A push rod lowers a drone's wing flap by 35 degrees through a lever that stands out below the flap's skin, and that lever is what we need, 48 a year. With the flap up and the hinge axis as datum, the flap's own spar, a 22 mm tube parallel to the hinge, lies 30 mm aft and 34.5 mm above; the lower skin crosses about 15 mm above the hinge line; and the rod's ball end, held by an M4 screw from one side, sits 25 mm aft and 32 mm below. The rod pushes or pulls with up to 550 N, roughly fore and aft, a plywood rib offers a flat face beside the lever inside the flap, and the outer part stands in salt spray and the airstream.

The lever has to bring 550 N from the airstream into the flap's spar and rib with little drag. A flat plate does this: 5 mm 6061-T6, cut by laser, with only the thread drilled and tapped in a jig.

An eye with a 22.2 mm hole and 3.4 mm of metal round it is bonded on the spar tube. A foot 30 mm long is bonded flat against the rib, so the twist goes into both.

The blade tapers from 16 mm at the foot to 8 mm at the rod, since the bending grows toward the foot. There the lever is 53 mm: 550 x 53 = 29 N m, over 213 mm³, gives 137 MPa. 6061-T6 yields at about 240.

The rod's end is a 4 mm radius with an M4 thread right through, so the screw needs no nut in the airstream. The plate lies edge-on to the flow, and the skin needs only a narrow slot.

CAD program (CadQuery, mm):

```python
"""Flap horn. X points aft from the wing's main spar and Z up from its chord plane, so the hinge axis lies at x = 180, z = -30."""

import cadquery as cq

BOND = 0.1  # glue line
FLAP_SPAR = (22, 1)
FLAP_SPAR_AT = (210, 4.5)
SPAR_BOSS_R = 14.5
HORN_T = 5
SURFACES = {
    "flap": dict(eye=(205, -62), blade=(199, 215), foot=(195, 225, 9)),
}
EYE_R = 4


def make_horn(kind):
    """Its foot is bonded to a rib, and its slim blade stands out through a slot in the lower skin."""
    (first, last, depth), (fore, aft), (x, z) = (SURFACES[kind][key] for key in ("foot", "blade", "eye"))
    return (
        cq.Workplane("XZ")
        .polyline([(first, 5), (first, -depth), (fore, -depth), (x - EYE_R, z), (x + EYE_R, z), (aft, -depth), (last, -depth), (last, 5)])
        .close()
        .extrude(HORN_T / 2, both=True)
        .moveTo(x, z)
        .circle(EYE_R)
        .extrude(HORN_T / 2, both=True)
        # the eye by which the horn sits on the flap's spar
        .moveTo(*FLAP_SPAR_AT)
        .circle(SPAR_BOSS_R)
        .extrude(HORN_T / 2, both=True)
        .moveTo(*FLAP_SPAR_AT)
        .circle(FLAP_SPAR[0] / 2 + BOND)
        .extrude(HORN_T, both=True, combine="cut")
        # M4 tapped through the blade's eye
        .moveTo(x, z)
        .circle(4 / 2)
        .extrude(HORN_T, both=True, combine="cut")
    )


result = make_horn("flap")
```
